- Keeps a gripper's finger straight until the work pushes it into a curl. It acts between the phalanx and the outer link, about the pin that joins them.
- Datum: that pin's axis. A sleeve on it is 8.2 mm across.
- The phalanx has a slot 8 mm wide, closed 8.6 mm inward of the pin. Its roof, 5.45 mm above the axis, starts 4.5 mm inward of the pin and is to be pushed up.
- The outer link's web runs 6 mm outward of the axis, for 18 mm down the link, at 82° to the roof with the jaws open; the other end bears there.
- Torque: at least 20 N mm with the jaws shut. Opening winds it by 46° more, a full curl by another 45°; at most 70 N mm there.
- Indoors, no upkeep. 3,000 a year.

This calls for a soft torsion spring: at least 20 N mm at one end, and no more than 70 after another 91°. I use 0.9 mm wire, about 7.3 turns at 10 mm mean diameter, which gives some 0.44 N mm a degree. The torque runs from 22 N mm with the jaws shut to 62 at full curl. Wire of 1.0 mm would be half as stiff again and reach about 80.

At 62 N mm the bending stress is 32 × 62 / (π × 0.9³) = 870 MPa, about 930 with the coil's curvature, which hard-drawn 301 carries.

The pitch of 0.93 mm keeps the turns just apart, and the coil is 7.7 mm wide in its 8 mm slot. Inside, it clears the sleeve by 0.45 mm all round with the jaws open. A 6.5 mm leg lies under the phalanx's roof, and the tip of a 12 mm leg bears on the web, with about 5 N at full curl. It is coiled from wire and stress-relieved.

The program draws it as fitted with the jaws open, already wound by 42 / 0.44 = 96°. It must not be coiled to that shape, or it would have no torque there. Free, it has 7 turns at 10.4 mm mean diameter, and its legs point opposite ways.

CAD program (build123d, mm):

```python
"""Finger spring, about the pin's axis, drawn wound as it sits with the jaws open. The short leg lifts the phalanx, the long one bears on the outer link's web."""

import math
from build123d import *

def polar(length, angle):
    return Vector(length * math.cos(math.radians(angle)), length * math.sin(math.radians(angle)))


def heading(way):
    return math.degrees(math.atan2(way.Y, way.X))


def elbow(start, first, end, second):
    """Where two bars from start and end meet, to the right of the line between them."""
    span = (end - start).length
    return start + polar(first, heading(end - start) - math.degrees(math.acos((first**2 + span**2 - second**2) / (2 * first * span))))


OPENING, PAD_OFFSET = 85, 7.4  # the pad's face lies this far inside D
LONG_BAR, SHORT_BAR, SHORT_SLOPE = 57.15, 19.05, -20
CRANK_L, OUTER_L = 31.75, 47.5
TOE_IN = 0.8  # on the parallel stop each pad leans in further than the bushes' play splays it, so the tips meet first
E = Vector(12.7, 61.4)
INNER_ANGLE = math.degrees(math.acos((OPENING / 2 + PAD_OFFSET - E.X) / LONG_BAR))
A = E + polar(SHORT_BAR, SHORT_SLOPE)
D = E + polar(LONG_BAR, INNER_ANGLE)
C = D + polar(SHORT_BAR, SHORT_SLOPE + TOE_IN)
B = elbow(A, CRANK_L, C, OUTER_L)
OUTER_ANGLE = heading(C - B)
WEB_Y = -6
WIRE_D = 0.9
COIL_D = 10
COIL_PITCH = 0.93
COILS = 7
SHORT_LEG = 6.5
LONG_LEG = 12
LEG_SPLAY = math.degrees(math.asin((-WEB_Y - WIRE_D / 2) / math.hypot(LONG_LEG, COIL_D / 2)) - math.atan2(COIL_D / 2, LONG_LEG))
LEG_ANGLE = OUTER_ANGLE - TOE_IN - 180 + LEG_SPLAY
COIL_ANGLE = 360 * COILS - LEG_ANGLE
COIL_H = COIL_PITCH * COIL_ANGLE / 360
SPRING_START = Vector(-SHORT_LEG, COIL_D / 2, -COIL_H / 2)
SPRING_END = polar(COIL_D / 2, LEG_ANGLE + 90) + polar(LONG_LEG, LEG_ANGLE) + Vector(0, 0, COIL_H / 2)

with BuildPart() as spring:
    with BuildLine() as wire:
        coil = Helix(COIL_PITCH, COIL_H, COIL_D / 2, center=(0, 0, -COIL_H / 2), lefthand=True, mode=Mode.PRIVATE).rotate(Axis.Z, 90)
        add(coil)
    with BuildSketch(Plane(coil @ 0, z_dir=coil % 0)):
        Circle(WIRE_D / 2)
    sweep(path=wire.line, is_frenet=True)
    for root, tip in ((coil @ 0, SPRING_START), (coil @ 1, SPRING_END)):
        with BuildSketch(Plane(tip, z_dir=root - tip)):
            Circle(WIRE_D / 2 - 0.005)
        extrude(amount=(root - tip).length + 0.05)

result = spring.part
```
